The open channel between a robot's upper arm and elbow has two side plates, 46 mm apart inside. Design the plate; eight a year. Visitors see it, and the actuator between the pair should stay in view.

Datum: middle of the channel's top; y back, z up.

- The block between the plates is 46 mm deep in y and 12 high, from z 0 down, with M4 threads at y ±16, z −6.
- Elbow shaft: 11.98 mm, slid in by hand at (0, −129).
- Actuator pin: 6 mm at (−8, −19). Peak force 900 N, shared by both plates.
- A clip for the arm's cables is screwed on at (14, −30) with M4.
- The forearm is 46 mm wide from 39 mm beyond the elbow axis, and swings 110° forward from hanging.

Being flat, the plate is cut by laser from 5 mm 6061-T6, and its fits, thread and small holes follow in a jig. Holes that go right through let one shape serve either side.

The top edge is as wide as the block, 46 mm. From there the outline narrows to a 16 mm radius round the elbow shaft, well inside the 39 mm where the forearm grows wide. The back edge first runs straight down for 75 mm.

At peak each plate takes 450 N at the pin, which is 450 / (6 x 5) = 15 MPa on the hole. The pin's hole is 6.02 mm and the shaft's 12.02, both a sliding fit by hand. The cable clip's M4 thread is cut straight into the plate. Two 13 mm holes pierce the middle, and front and back of the channel stay open to show the actuator.

The model, in CadQuery:

```python
"""Elbow cheek. Heights count from the shoulder's centre: the channel's top, z 0 in the brief, lies at TWIST_Z. The plate's thickness runs from x = 0."""

import math
import cadquery as cq

UPPER_ARM_L = 305
CLEAR = {2: 2.4, 2.5: 2.9, 3: 3.4, 4: 4.5, 5: 5.5, 6: 6.6, 8: 9}
LEAD_IN = 0.5
SLIDE = 0.02
PIN_LEAD_IN = 0.3


def belt(disc, following):
    """The ends of a belt's straight run between two discs (u, v, radius), taken anticlockwise. A radius of 0 is a corner."""
    (u, v, r), (p, q, s) = disc, following
    angle = math.atan2(q - v, p - u) - math.acos((r - s) / math.hypot(p - u, q - v))
    c, d = math.cos(angle), math.sin(angle)
    return (u + r * c, v + r * d), (p + s * c, q + s * d)


BEARINGS = {"6800": (10, 19, 5, 12.9, 0, 0), "6903": (17, 30, 7, 21.2, 0, 0), "F6902": (15, 28, 7, 19.2, 30.5, 1.5), "F6801": (12, 21, 5, 14.9, 23, 1)}
ACTUATORS = {"Large actuator": (10, 11, 14, 26, 14, 30, 30, 36, 150, 120, 172, 75), "Small actuator": (6, 6, 8, 16, 8, 20, 19, 20, 76, 78, 86, 45)}
PLATE_T = 5
PIVOTS = {"Large": ("F6902", 32, 8, (24, 2)), "Small": ("F6801", 23, 6, (18, 1.6))}


def shaft_d(size):
    return BEARINGS[PIVOTS[size][0]][0] - SLIDE


def shaft_hole(size):
    return shaft_d(size) + 2 * SLIDE


CROSS_W, CROSS_T, CROSS_SCREW_Y = 46, 12, 16  # the block between the cheeks of an elbow or the head
TWIST_Z = -176
CHEEK_CLIP = (14, TWIST_Z - 30)
ELBOW_ANCHOR = (-8, TWIST_Z - 19)


def make_elbow_cheek():
    half = CROSS_W / 2
    pivot = (0, -UPPER_ARM_L, 16)
    bulge = (half - 10, TWIST_Z - 75, 10)
    _, pivot_start = belt((-half, TWIST_Z, 0), pivot)
    pivot_end, bulge_start = belt(pivot, bulge)
    bulge_end, _ = belt(bulge, (half, TWIST_Z, 0))
    smallest = cq.selectors.RadiusNthSelector(0)

    cheek = (
        cq.Workplane("YZ")
        .moveTo(half, TWIST_Z)
        .lineTo(-half, TWIST_Z)
        .lineTo(*pivot_start)
        .tangentArcPoint(pivot_end, relative=False)
        .lineTo(*bulge_start)
        .tangentArcPoint(bulge_end, relative=False)
        .close()
        .extrude(PLATE_T)
    )

    # Reamed seats with a lead-in at each mouth
    cheek = (
        cheek.pushPoints([(0, -UPPER_ARM_L)])
        .circle(shaft_hole("Small") / 2)
        .cutBlind(PLATE_T)
        .edges(smallest)
        .chamfer(LEAD_IN)
    )
    cheek = (
        cheek.pushPoints([ELBOW_ANCHOR])
        .circle((ACTUATORS["Small actuator"][0] + SLIDE) / 2)
        .cutBlind(PLATE_T)
        .edges(smallest)
        .chamfer(PIN_LEAD_IN)
    )

    # Plain drilled holes
    screws = [(y, TWIST_Z - CROSS_T / 2) for y in (CROSS_SCREW_Y, -CROSS_SCREW_Y)]
    return (
        cheek.pushPoints([CHEEK_CLIP])
        .circle(4 / 2)
        .cutBlind(PLATE_T)
        .pushPoints(screws)
        .circle(CLEAR[4] / 2)
        .cutBlind(PLATE_T)
        .pushPoints([(2, TWIST_Z - 52), (2, TWIST_Z - 82)])
        .circle(13 / 2)
        .cutBlind(PLATE_T)
    )


result = make_elbow_cheek()
```
